A robotic mower's driven wheel needs a cover that hides its axle screw, keeps grass out of the recess and holds a loose trim ring. Distances are from the wheel's mid-plane, outward along the axle.

- The wheel's recess is 79 mm in radius at its floor and 79.4 mm at the wheel's face, which lies at 25 mm.
- Its floor is a web from 4 to 7 mm with four windows, each 3.3 × 7.6 mm, centred at (±46.45, ±14).
- The axle screw's head, 10 mm across, reaches 14.6 mm.
- The trim ring lies on the wheel's face. Its ledge, at 26 mm, spans radii 79.8 to 82.5 and must be held down.
- Nothing may stand out beyond 30 mm.
- The cap comes off without damage when the wheel is serviced.
- It sees sun, rain and knocks from edging stones. 8,000 are needed a year.

Four windows in the web invite a snap fit, so the cap needs no screws. I mould it in ASA, which keeps its gloss in sunlight.

Four legs reach through the windows and hook about 0.6 mm behind the web. They are some 18 mm long and 2.6 mm thick, so snapping in strains them by 1.5 × 2.6 × 0.6 / 18² = 0.7 %. The hooks have ramps of 60°, which let the cap be prised off again. Two slides in the mould form them.

A flange of 82.2 mm radius lies on the trim ring's ledge and traps the ring, so that needs no fastening of its own. The cap stands out to 27.8 mm.

The face is a dished skin of 2.2 mm. At its middle it clears the screw head by 2.2 mm. Five short ribs tie the dish to its outer wall.

The part in FreeCAD (millimetres):

```python
"""Wheel cap."""

import math
import FreeCAD as App
import Part
from FreeCAD import Vector

SIDES = (1, -1)
REAR_WIDE = 50
WEB_Z = (4, 7)
CAP_LEGS, CAP_RIBS = [(side * 48, end * 14) for side in SIDES for end in SIDES], 5
AXIS = Vector(0, 0, 1)


def rectangle(width, length, centre):
    """A level rectangle about its centre."""
    corners = [(1, 1), (-1, 1), (-1, -1), (1, -1), (1, 1)]
    return Part.makePolygon([centre + Vector(sx * width / 2, sy * length / 2, 0) for sx, sy in corners])


def polygon(outline, y=0):
    """The upright face inside an outline of (x, z)."""
    points = [Vector(x, y, z) for x, z in outline]
    return Part.Face(Part.makePolygon(points + points[:1]))


def turned(profile):
    """The solid of revolution about z of an upright face."""
    return profile.revolve(Vector(0, 0, 0), AXIS, 360)


def dish_profile(depth):
    """Half the section of all that lies more than depth behind the cap's dish and dimple."""
    centre, rim = Vector(0, 0, 19 - depth), Vector(27.5, 0, 24.2 - depth)
    crest, edge = Vector(30, 0, 25.5 - depth), Vector(78.5, 0, 16.6 - depth)
    # the dimple is an arc of radius 75 that sags below its chord
    chord = rim - centre
    sagitta = 75 - math.sqrt(75 ** 2 - (chord.Length / 2) ** 2)
    middle = (centre + rim) * 0.5 + Vector(chord.z, 0, -chord.x) * (sagitta / chord.Length)
    low_edge, low_centre = Vector(78.5, 0, -10), Vector(0, 0, -10)
    curves = [
        Part.Arc(centre, middle, rim),
        Part.LineSegment(rim, crest),
        Part.Arc(crest, Vector(54, 0, 22.6 - depth), edge),
        Part.LineSegment(edge, low_edge),
        Part.LineSegment(low_edge, low_centre),
        Part.LineSegment(low_centre, centre),
    ]
    return Part.Face(Part.Wire([curve.toShape() for curve in curves]))


def across(outline, side):
    """A bar along y that spans both legs on one side, from an outline of (x, z)."""
    return polygon([(side * x, z) for x, z in outline], -30).extrude(Vector(0, 60, 0))


def cap_catch(side):
    """The notch of the legs on one side, in which the wheel's web lies; its 60 degree ramp holds about 20 N a leg, and lets the cap be prised off."""
    x, (low, high) = CAP_LEGS[0][0], WEB_Z
    return across([(x, high + 0.3), (x, low), (x + 1.2, low - 0.7), (130, low - 0.7), (130, high + 0.3)], side)


def cap_lead(side):
    """What the legs on one side lose at the tip: 1.1 at z = 0, running out at z = 3.2."""
    x = CAP_LEGS[0][0]
    return across([(x - 1.532, -3.2), (x + 1.864, 6.4), (x + 1.864, -3.2)], side)


face = REAR_WIDE / 2
profile = polygon([(0, 14), (78.2, 14), (78.8, face + 1), (82.2, face + 1), (82.2, face + 2), (81.2, face + 2.8), (0, face + 2.8)])
hollow = polygon([(0, 15.2), (75.6, 15.2), (76.4, face + 1.8), (77.4, face + 2.8), (0, face + 2.8)]).cut(dish_profile(0))
profile = profile.cut(dish_profile(2.2)).cut(hollow)
cap = turned(profile.Faces[0])

# inside corners: under the flange, at the foot of the wall and behind the crest of the dish
inside = []
for edge in cap.Edges:
    if len(edge.Vertexes) == 1:
        point = edge.Vertexes[0].Point
        radius = math.hypot(point.x, point.y)
        if abs(radius - 78.8) < 0.01 or 75.6 < radius < 76 or (abs(radius - 30) < 0.01 and point.z < 24):
            inside.append(edge)
cap = cap.makeFillet(1, inside)

behind = turned(dish_profile(1))
rib = Part.makeLoft([rectangle(24, 3, Vector(65, 0, 16)), rectangle(15, 1.8, Vector(69.5, 0, 24.5))], True)
rib = rib.cut(behind)
parts = [rib.rotated(Vector(0, 0, 0), AXIS, 360 / CAP_RIBS * k) for k in range(CAP_RIBS)]
for x, y in CAP_LEGS:
    leg = Part.makeLoft([rectangle(2.4 + z / 50, 6.6 + z / 50, Vector(x - math.copysign(0.5, x), y, z)) for z in (0, 26)], True, True)
    parts.append(leg.cut(cap_lead(math.copysign(1, x))).common(behind))
cap = cap.fuse(parts)
for side in SIDES:
    cap = cap.cut(cap_catch(side))

result = cap.removeSplitter()
Part.show(result)
```
